Hold a small gearmotor down on a robot's circuit board and keep hair out of its gears; 120,000 a year. Datum: gearbox face and board top. The gearbox is 12 wide, 10 high and 9 mm long. Behind it is a 15 mm can, 12 mm round with flats 10 mm apart. A 3.9 mm shaft boss stands 0.6 mm proud, 5 mm up, and the wheel's hub starts 1.7 mm out.

The 1.6 mm board has 2.4 mm slots 14 mm inboard, 9 mm either side of the shaft line, and 1.4 mm slots 7 mm inboard, 6.85 mm either side. All allow 0.6 mm each way along the shaft, because a plug sets that position. The wheel can push up with 25 N, 6.8 mm outboard. A battery tray's end wall passes 15.6 mm up, 2 to 3.6 mm inboard, and needs backing when cells are pushed in.

The wheel's push tries to lift the gearbox about the can's inner end, 24 mm inboard. The fixings 10 mm from there take 25 x 30.8/10 = 77 N, or 39 N each. Two 2.2 x 9.5 mm tapping screws from below cut 7.9 mm into tall ears, which is ample.

An ABS moulding, open towards the board, wraps gearbox and can with 1.2 mm walls, so board and clip close in the gears. In front, a fork leaves 0.15 mm round the shaft's boss.

Motor sizes vary, so the fit comes from crush ribs that stand 0.15 mm into the can. The screws draw two down on its top flat. One on each side keeps the motor in the clip when both are lifted out. Pegs of 1.2 mm guide it in the slots without fixing it along the shaft.

A rib on the roof, 8 mm long, ends 0.25 mm under the tray wall. It touches only when someone pushes.

The model, in build123d:

```python
"""Motor clip."""

import math
from build123d import *

UP = (Align.CENTER, Align.CENTER, Align.MIN)
DOWN = (Align.CENTER, Align.CENTER, Align.MAX)
SIDES = (1, -1)  # left, right
DRAFT, RIM_DRAFT = 0.75, 1.5  # degrees, on the mouldings
SHUT_DRAFT = 3.5  # degrees, where a mould's cavity and core shut on each other
ROOT_R = 0.4  # in the mouldings' inside corners
LEAN, RIM_LEAN, SHUT_LEAN = (math.tan(math.radians(angle)) for angle in (DRAFT, RIM_DRAFT, SHUT_DRAFT))
MOTOR_W, MOTOR_H = 12, 10
GEARBOX_L = 9
BOSS_D = 3.9
TYRE_D = 43
AXLE_Z = TYRE_D / 2
BOARD_T = 1.6
DECK = AXLE_Z - MOTOR_H / 2  # the board's top
TAPPING_L = 9.5  # of the screws in plastics
BOSS_L = TAPPING_L - BOARD_T + 0.4  # so that their points stay inside
PEG_D = 1.2
PEG_H = 1.2
CLIP_WALL, CLIP_LIP, CLIP_L, CLIP_PLAY = 1.2, 1, 21, 0.1
FORK_PLAY, FORK_FLARE = 0.15, 0.4  # round the shaft's boss
EAR_X, EAR_Y, EAR_D, EAR_H, EAR_PILOT = -14, 9, 4.8, BOSS_L, 1.75
CLIP_RIBS_APART, CLIP_RIB_L, CLIP_HEADROOM = 5.8, 2.2, 0.1  # crush ribs on the can's flat
SIDE_RIB_X, SIDE_RIB_L = -19, 4.8  # and on its sides
CLIP_CRUSH, CRUSH_RIB_SIDE = 0.15, 0.6  # by which each stands into the can, and its flank
REST_X, REST_T, REST_L, REST_GAP = -2.8, 1.2, 8, 0.25  # rib under the battery holder's end wall
CLIP_PEG_X = -7
CLIP_PEG_Y = MOTOR_W / 2 + 0.85
PITCH = 2.54
FOOT_H = 0.6
STANDOFF_H = 15
HOLDER_Z = DECK + STANDOFF_H + FOOT_H


def polar(radius, angle):
    return radius * math.cos(math.radians(angle)), radius * math.sin(math.radians(angle))


def row(count, pitch=PITCH):
    return [(k - (count - 1) / 2) * pitch for k in range(count)]


def crush_rib(length):
    """A sharp rib with its crest on the z axis and its foot toward +x; it hangs from z = 0 and ends in a ramp."""
    with BuildPart() as rib:
        with BuildSketch():
            Polygon((0, 0), polar(CRUSH_RIB_SIDE, -30), polar(CRUSH_RIB_SIDE, 30), align=None)
        extrude(amount=-length)
        with BuildSketch(Plane.XZ):
            Polygon((0, -length), (0.4, -length), (0, 0.8 - length), align=None)
        extrude(amount=1, both=True, mode=Mode.SUBTRACT)
    return rib.part


def clip_outside():
    """The clip before it is hollowed. z = 0 bears on the board, and x = 0 is the gearbox's face."""
    top = MOTOR_H + CLIP_HEADROOM + CLIP_WALL
    half = MOTOR_W / 2 + CLIP_PLAY + CLIP_WALL + top * LEAN
    front = CLIP_PLAY + CLIP_LIP + top * LEAN
    with BuildPart() as outside:
        with BuildSketch():
            with Locations((front, 0)):
                Rectangle(CLIP_L + front, 2 * half, align=(Align.MAX, Align.CENTER))
        extrude(amount=top, taper=DRAFT)
        fillet(outside.edges().filter_by(Axis.X).group_by(Axis.Z)[-1], CLIP_WALL)
        with BuildSketch(Plane.YZ.offset(-GEARBOX_L - CLIP_WALL)):  # shoulders that follow the round can
            with Locations((0, MOTOR_H / 2 + 2)):
                Rectangle(3 * half, MOTOR_H, align=(Align.CENTER, Align.MIN))
            with Locations((0, MOTOR_H / 2)):
                Circle(half + 0.3, mode=Mode.SUBTRACT)
        extrude(amount=-CLIP_L, mode=Mode.SUBTRACT)
        with BuildSketch(Plane.XZ):  # the open end leans further
            Polygon((-CLIP_L, 0), (top * SHUT_LEAN - CLIP_L, top), (-CLIP_L, top), align=None)
        extrude(amount=2 * half, both=True, mode=Mode.SUBTRACT)
        with BuildSketch():
            with Locations((EAR_X, 0)):
                SlotCenterToCenter(2 * EAR_Y, EAR_D, rotation=90)
        extrude(amount=EAR_H, taper=DRAFT)
        with BuildSketch(Plane.XY.offset(top)):  # takes the push when a cell is put in
            with Locations((REST_X, 0)):
                SlotOverall(REST_L, REST_T, rotation=90)
        extrude(amount=HOLDER_Z - DECK - REST_GAP - top, taper=DRAFT)
    return outside.part


def clip_fork():
    """The opening round the shaft's boss, seen along the axle."""
    half = BOSS_D / 2 + FORK_PLAY
    with BuildSketch() as fork:
        with Locations((0, MOTOR_H / 2)):
            Circle(half)
        Polygon((-half - FORK_FLARE, 0), (half + FORK_FLARE, 0), (half, MOTOR_H / 2), (-half, MOTOR_H / 2), align=None)
    return fork.sketch


half, spread, roof = MOTOR_W / 2 + CLIP_PLAY, MOTOR_H * LEAN, MOTOR_H + CLIP_HEADROOM
with BuildPart() as clip:
    add(clip_outside())
    with BuildSketch(Plane.XY.offset(roof)):  # pocket for the N20's gearbox, 12 x 10 x 9
        with Locations((-GEARBOX_L / 2, 0)):
            Rectangle(GEARBOX_L + 2 * CLIP_PLAY, 2 * half)
    extrude(amount=-roof, taper=-DRAFT, mode=Mode.SUBTRACT)
    fillet(clip.edges().filter_by(Axis.X).filter_by_position(Axis.Z, roof - 0.01, roof + 0.01).filter_by_position(Axis.Y, -half - 0.1, half + 0.1), ROOT_R)
    with BuildSketch(Plane.YZ.offset(-GEARBOX_L / 2)):  # tunnel for the can
        with Locations((0, MOTOR_H / 2)):
            Circle(half)
            Rectangle(2 * half, MOTOR_H + 2 * CLIP_HEADROOM, mode=Mode.INTERSECT)
        Polygon((-half - spread, 0), (half + spread, 0), (half, MOTOR_H / 2), (-half, MOTOR_H / 2), align=None)
    extrude(amount=-CLIP_L, mode=Mode.SUBTRACT)
    with Locations(*[Pos(EAR_X - CLIP_RIB_L / 2, y, MOTOR_H - CLIP_CRUSH) * Rot(0, -90, 0) for y in row(2, CLIP_RIBS_APART)]):
        add(crush_rib(CLIP_RIB_L))  # the screws draw these down on the can
    with Locations(*[Pos(SIDE_RIB_X, s * (MOTOR_W / 2 - CLIP_CRUSH), (MOTOR_H + SIDE_RIB_L) / 2) * Rot(0, 0, s * 90) for s in SIDES]):
        add(crush_rib(SIDE_RIB_L))  # these keep the motor in the clip when it is lifted out
    with BuildSketch(Plane.YZ):
        add(clip_fork())
    extrude(amount=2 * CLIP_LIP, mode=Mode.SUBTRACT)
    with Locations(*[(EAR_X, s * EAR_Y) for s in SIDES]):
        Cone(EAR_PILOT / 2 + EAR_H * LEAN / 2, EAR_PILOT / 2 - EAR_H * LEAN / 2, EAR_H, align=UP, mode=Mode.SUBTRACT)
        Cone(EAR_PILOT / 2 + 0.35, EAR_PILOT / 2 - 0.05, 0.4, align=UP, mode=Mode.SUBTRACT)
    with Locations(*[(CLIP_PEG_X, s * CLIP_PEG_Y) for s in SIDES]):
        Cylinder(PEG_D / 2, PEG_H, align=DOWN)
    chamfer(clip.edges().group_by(Axis.Z)[0], 0.3)

result = clip.part
```
